- Clamps the slit top of a prosthetic shank tube on the spigot inside it, so that toe-out stays as set.
- Tube: 38 mm outside, slit 2.5 mm wide on the leg's inner side. Spigot: 34.14 mm across.
- Datum: the tube's top end, which meets the knee connector's flange.
- Two screw heads, 8.5 mm across and 5 mm high, hang under that flange, 24.5 mm ahead of and behind the tube's axis. A 4 mm hexagon key must reach them from below.
- The slit is 30 mm long; the ring must grip within it.
- Hold 35 N m of twist. It is worked from the front with a hand key.
- Outdoor use, mud and sweat.
- Needed: 50 a year.

Twist decides the screw. An M5 at 4 N m pulls with about 4 kN. Round the tube that gives 2π × 4 kN × 0.12 × 17 mm = 51 N m of grip, above the 35 required.

The ring is 43 mm across. A key at 24.5 mm reaches inward to about 22.2 mm, so it passes the ring's 21.5 mm radius. At 10 mm high, the ring fits below the screw heads and well within the slit.

The 38.1 mm bore leaves a wall of 2.45 mm, thin enough to close on the tube, and 7075-T6 carries the hoop pull. Two lugs stand on the inner side with the screw 25 mm out. The front lug has the head's seat and a clearance hole, the rear one the thread.

The outline, bore and slit are milled from plate, and the ring is anodised black.

The part in OpenSCAD (millimetres):

```openscad
// Pylon clamp. Its lower face lies on z = 0, 15.5 mm below the tube's top end; the front is -x, and the leg's inner side +y.

$fn = 192;

eps = 0.01;
LEAD_IN = 0.4;
PYLON_D = 38;
PYLON_SLIT = 2.5;
CLAMP_D = 43;
CLAMP_H = 10;
CLAMP_PLAY = 0.1;
CLAMP_LUGS = [8, 10, 30];  // front, rear, out
CLAMP_LUG_R = 3.2;
CLAMP_SCREW = 5;  // M5 at 4 N m grips with 50 N m
CLAMP_SCREW_Y = 25;
CLAMP_SEAT_D = 9;
CLEARANCE = 5.5;

// The pylon clamp seen from above, before it is bored and slit.
module clamp_outline() {
    front = CLAMP_LUGS[0];
    rear = CLAMP_LUGS[1];
    out = CLAMP_LUGS[2];
    offset(r = -CLAMP_LUG_R) offset(delta = CLAMP_LUG_R) {
        offset(r = 2) offset(delta = -2)
            translate([-front, 0]) square([front + rear, out]);
        circle(d = CLAMP_D);
    }
}

// The bore for the pylon, with a lead-in at both ends.
module bore() {
    r = (PYLON_D + CLAMP_PLAY) / 2;
    rotate_extrude()
        polygon([
            [0, -eps],
            [r + LEAD_IN + eps, -eps],
            [r, LEAD_IN],
            [r, CLAMP_H - LEAD_IN],
            [r + LEAD_IN + eps, CLAMP_H + eps],
            [0, CLAMP_H + eps]
        ]);
}

// The screw's hole, from the seat of its head on the front lug.
module clamp_screw() {
    seat_x = -CLAMP_LUGS[0] + 1;
    translate([seat_x, CLAMP_SCREW_Y, CLAMP_H / 2]) rotate([0, -90, 0]) {
        cylinder(d = CLAMP_SEAT_D, h = CLAMP_D);
        translate([0, 0, seat_x]) cylinder(d = CLEARANCE, h = -seat_x + eps);
        translate([0, 0, -CLAMP_D]) cylinder(d = CLAMP_SCREW, h = CLAMP_D);
    }
}

difference() {
    linear_extrude(CLAMP_H) clamp_outline();
    bore();
    translate([-PYLON_SLIT / 2, 0, -eps])
        cube([PYLON_SLIT, CLAMP_D, CLAMP_H + 2 * eps]);
    clamp_screw();
}
```
